This link is one side of the parallelogram that keeps a robot's load level. It pulls and pushes with up to 4 kN. We build 200 a year.

Datum is the lower pivot's centre, X toward the upper pivot, 880 mm away. At each end a pin stands out of a boss; the two pins point in opposite directions, the lower one toward -Z and the upper one toward +Z, and the boss faces are 54 mm apart across the robot. Measured from each boss face, the eye starts at 2 mm, a seal of 50 mm diameter lies from 3 to 10 mm, two bearings of 55 mm diameter lie from 12 to 46 mm, and an 80 mm cap with six M5 screws on a 68 mm circle seats at 52 mm.

The arm's round hub swings in the link's own plane. At the end of travel its centre is at X = 340, Y = 155, and its radius is 158 mm.

Dusty hall, splashes.

At the end of travel the hub reaches 3 mm past the straight line between the pivots, so a straight bar cannot work. I bow the link 62 mm away from the hub. Where the hub comes closest, 14 mm remain.

A bowed bar with thick eyes suits sand casting in ductile iron; the bow costs nothing in the pattern. The bar is an I-section, 82 mm wide and 34 mm thick, with a 12 mm web between two pairs of pockets. At 4 kN the bow adds 250 N m of bending, and the total stress is about 12 MPa.

The eyes are 82 mm across and cored, with 3 mm of stock. They are faced to 50 mm and bored from both sides, since their caps lie on opposite faces. The casting also carries a small pad on its front edge and two bosses tapped M5.

CAD program (build123d, mm):

```python
"""Rear link. X and Y start at the lower pivot's centre, but Z starts at the robot's middle plane: the link's own middle is at Z = -108."""

from collections import namedtuple
from functools import cache
from math import atan2, cos, degrees, dist, radians, sin, tan
from build123d import *

LOWER_ARM = 880


def polar(r, angle, about=(0, 0)):
    return (about[0] + r * cos(radians(angle)), about[1] + r * sin(radians(angle)))


def circle(d, count, first=0, about=(0, 0)):
    return [polar(d / 2, first + 360 * k / count, about) for k in range(count)]


def corners(a, b, about=(0, 0)):
    return [(about[0] + i * a, about[1] + j * b) for i in (-1, 1) for j in (-1, 1)]


PITCH = {3: 0.5, 4: 0.7, 5: 0.8, 6: 1, 8: 1.25, 10: 1.5, 12: 1.75, 16: 2, 20: 2.5}
TAP_DRILL = {3: 2.5, 4: 3.3, 5: 4.2, 6: 5, 8: 6.8, 10: 8.5, 12: 10.2, 16: 14, 20: 17.5}
PORT = 12
PORT_PITCH = 1.5
PORT_THREAD = 13
PORT_DRILL = PORT - PORT_PITCH
Pivot = namedtuple("Pivot", "bore outer width shank seal seal_w nut nut_h cap cap_t screw circle")
SMALL = Pivot(30, 55, 17, 38, 50, 7, 45, 7, 80, 8, 5, 68)
GAP = 2
SEAT_T = 12
LINK_EYE = 52
DRAFT, STOCK, LEAD_IN = 1.5, 3, 1
CRANK_X1 = -135
LINK_X0, LINK_X1 = CRANK_X1 + GAP, CRANK_X1 + LINK_EYE
LINK_MID = (LINK_X0 + LINK_X1) / 2
REAR_BAR = 82
BAR_T = 34
BAR_WEB = 12
REAR_BOW = 62
REAR_POCKETS = [(95, 385), (475, 790)]
REAR_LINK_THREADS, REAR_LINK_BOSS_X = [(62, -20), (428, -76)], LINK_MID + BAR_T / 2 + 3
REAR_LINK_PAD = (22, 12)  # in the middle of its front edge
Cut = namedtuple("Cut", "kind side at size top depth cored frame", defaults=(0, 0, Location()))
FACE_LIFT, DRILL_POINT = 9, 0.3


def point(side, at, level):
    """A place given by two coordinates and a level along that side's axis."""
    values = list(at)
    values.insert("XYZ".index(side[1]), level)
    return Vector(values)


def outward(side):
    return point(side, (0, 0), 1 if side[0] == "+" else -1)


def mouth(side, at, level):
    return Plane(point(side, at, level), x_dir=point(side, (1, 0), 0), z_dir=outward(side))


def tap_run_out(size):
    return 3 * PITCH[size]


def hole_profile(cut):
    """The corners (radius, z) of a round cut, from its mouth inward."""
    r, floor = cut.size / 2, -cut.depth
    if cut.kind == "seat":
        return [(r + LEAD_IN, 0), (r, -LEAD_IN), (r, floor), (0, floor)]
    if cut.kind == "lead-in":
        return [(r + LEAD_IN, 0), (r - LEAD_IN, -2 * LEAD_IN), (0, -2 * LEAD_IN)]
    if cut.kind == "tap":
        core, end = TAP_DRILL[cut.size] / 2, floor - tap_run_out(cut.size)
        return [(r, 0), (r, floor), (core, floor), (core, end), (0, end)]
    if cut.kind == "port":
        core, end = PORT_DRILL / 2, -PORT_THREAD - 2 * PORT_PITCH
        step = [(core, end), (r, end - 2 * DRILL_POINT * (core - r))] if r < core else []
        return [(PORT / 2, 0), (PORT / 2, -PORT_THREAD), (core, -PORT_THREAD), *step, (r, floor), (0, floor - DRILL_POINT * cut.size)]
    return [(r, 0), (r, floor), (0, floor - DRILL_POINT * cut.size * (cut.kind == "blind"))]


def machine(cuts):
    """Cuts features into the part that is being built. Kinds: face, seat (H7, with a lead-in), lead-in, pocket, slot (between its two places),
    drill, blind, ream, dowel (blind, reamed), tap, tap through, gland, port."""
    for cut in cuts:
        if cut.kind == "slot":
            (x0, y0), (x1, y1) = cut.at
            shape = Rot(0, 0, degrees(atan2(y1 - y0, x1 - x0))) * slot((0, 0), dist(*cut.at) + cut.size, cut.size)
            add(Solid.extrude(shape, (0, 0, -cut.depth)).moved(mouth(cut.side, ((x0 + x1) / 2, (y0 + y1) / 2), cut.top).location), mode=Mode.SUBTRACT)
            continue
        if cut.kind == "face" and isinstance(cut.size, tuple):
            tool = block((-cut.size[0] / 2, cut.size[0] / 2), (-cut.size[1] / 2, cut.size[1] / 2), (0, FACE_LIFT))
        elif cut.kind == "face":
            tool = rod("Z", (0, 0), cut.size, 0, FACE_LIFT)
        else:
            tool = turned([(0, 0), *hole_profile(cut)])
        add([tool.moved(cut.frame * mouth(cut.side, at, cut.top).location) for at in cut.at], mode=Mode.SUBTRACT)


def turned(profile):
    """A solid of revolution about Z from (radius, z) corners."""
    with BuildPart() as part:
        revolve(Plane.XZ * outline(profile), axis=Axis.Z)
    return part.part


def block(x, y, z):
    return Solid.make_box(x[1] - x[0], y[1] - y[0], z[1] - z[0], Plane((x[0], y[0], z[0])))


def rod(side, at, d, start, end):
    """A cylinder along an axis, between two levels."""
    return Solid.make_cylinder(d / 2, abs(end - start), mouth("+" + side, at, min(start, end)))


def outline(points, radius=0):
    """A closed polygon; a third number in a corner is its own radius."""
    face = Face(Wire.make_polygon([p[:2] for p in points]))
    for p in points:
        if r := (p[2] if len(p) > 2 else radius):
            face = face.fillet_2d(r, [face.vertices().sort_by_distance((*p[:2], 0))[0]])
    return face if face.normal_at().Z > 0 else -face


def oblong(size, about=(0, 0), radius=0):
    a, b, c, d = corners(size[0] / 2, size[1] / 2, about)
    return outline([a, c, d, b], radius)


def slot(about, length, width):
    with BuildSketch() as sketch:
        with Locations(about):
            SlotOverall(length, width)
    return sketch.sketch.face()


def barrel(about, r, z0, z1, parting, edge=4, plane=Plane.XY):
    """A round cast boss, widest at the parting, with draft and rounded edges to both ends."""
    slope = tan(radians(DRAFT))
    low = [(r - slope * (parting - z0), z0, edge)] if z0 < parting else []
    high = [(r - slope * (z1 - parting), z1, edge)] if z1 > parting else []
    waist = [(r, min(max(parting, z0), z1))]
    with BuildPart() as part:
        revolve(Plane.XZ * outline([(0, z0), *low, *waist, *high, (0, z1)]), axis=Axis.Z)
    return plane * Pos(*about) * part.part


def slab(face, z0, z1, parting, edge=3, plane=Plane.XY, draft=DRAFT):
    """A cast plate of that outline, widest at the parting, with draft and rounded edges to both faces."""
    with BuildPart() as part:
        ends = [z for z in (z0, z1) if z != parting]
        for z in ends:
            extrude(Pos(0, 0, parting) * (face if z > parting else -face), abs(z - parting), taper=draft)
        if edge:
            fillet([e for z in ends for e in part.edges().filter_by_position(Axis.Z, z - 0.01, z + 0.01).filter_by(Plane.XY)], edge)
    return plane * part.part


def eye_cuts(pivot, side, at, start, end):
    """An eye that takes a pivot's seal, bearings and cap; start and end are its faces, the cap lies at the end."""
    length, back = abs(end - start), ("-" if side[0] == "+" else "+") + side[1]
    cored = pivot.seal - 2 * STOCK
    return [Cut("face", side, [at], pivot.cap + 6, end, 0, cored),
            Cut("seat", side, [at], pivot.outer, end, length + GAP - SEAT_T, cored),
            Cut("seat", back, [at], pivot.seal, start, SEAT_T - GAP + 1, cored),
            Cut("tap", side, circle(pivot.circle, 6, 0, at), pivot.screw, end, 15),
            Cut("face", back, [at], pivot.cap + 6, start, 0, cored)]


HEAD = (LOWER_ARM, 0)


def link_body(length, width, bow, pockets):
    """An I-section bar between two eyes, bowed toward -Y."""
    def strip(start, end, wide):
        at = lambda s: (s, -4 * bow * s * (length - s) / length ** 2)
        with BuildSketch() as sketch:
            if bow:
                SlotArc(Edge.make_three_point_arc(at(start), at((start + end) / 2), at(end)), wide)
            else:
                SlotCenterPoint(at((start + end) / 2), at(end), wide)
        return sketch.sketch.face()

    hollow, half = width - 22, BAR_T / 2
    with BuildPart() as part:
        add(slab(strip(width / 2 - 22, length + 22 - width / 2, width), LINK_MID - half, LINK_MID + half, LINK_MID, 3))
        for start, end in pockets:
            face = strip(start + hollow / 2, end - hollow / 2, hollow)
            add(slab(face, LINK_MID + BAR_WEB / 2, LINK_MID + half + 1, LINK_MID + half + 1, 4, draft=8), mode=Mode.SUBTRACT)
            add(slab(face, LINK_MID - half - 1, LINK_MID - BAR_WEB / 2, LINK_MID - half - 1, 4, draft=8), mode=Mode.SUBTRACT)
        add([barrel((x, 0), SMALL.cap / 2 + 1, LINK_X0 - STOCK, LINK_X1 + STOCK, LINK_MID, 3) for x in (0, length)])
    return part.part


def link_cores(length):
    return [rod("Z", (x, 0), SMALL.seal - 2 * STOCK, LINK_X0 - 5, LINK_X1 + 5) for x in (0, length)]


@cache
def rear_link_body():
    with BuildPart() as part:
        add(link_body(LOWER_ARM, REAR_BAR, REAR_BOW, REAR_POCKETS))
        add([barrel(at, 9, LINK_MID + BAR_T / 2 - 2, REAR_LINK_BOSS_X, LINK_MID, 1.5) for at in REAR_LINK_THREADS])
        add(slab(oblong(REAR_LINK_PAD, (LOWER_ARM / 2, REAR_BAR / 2 - REAR_BOW - 2), 3), LINK_MID - 13, LINK_MID + 13, LINK_MID, 1.5))
    return part.part


REAR_LINK_CUTS = eye_cuts(SMALL, "+Z", HEAD, LINK_X0, LINK_X1) + eye_cuts(SMALL, "-Z", (0, 0), LINK_X1, LINK_X0) + [Cut("tap", "+Z", REAR_LINK_THREADS, 5, REAR_LINK_BOSS_X, 10)]

with BuildPart() as part:
    add(rear_link_body())
    add(link_cores(LOWER_ARM), mode=Mode.SUBTRACT)
    machine(REAR_LINK_CUTS)

result = part.part
```
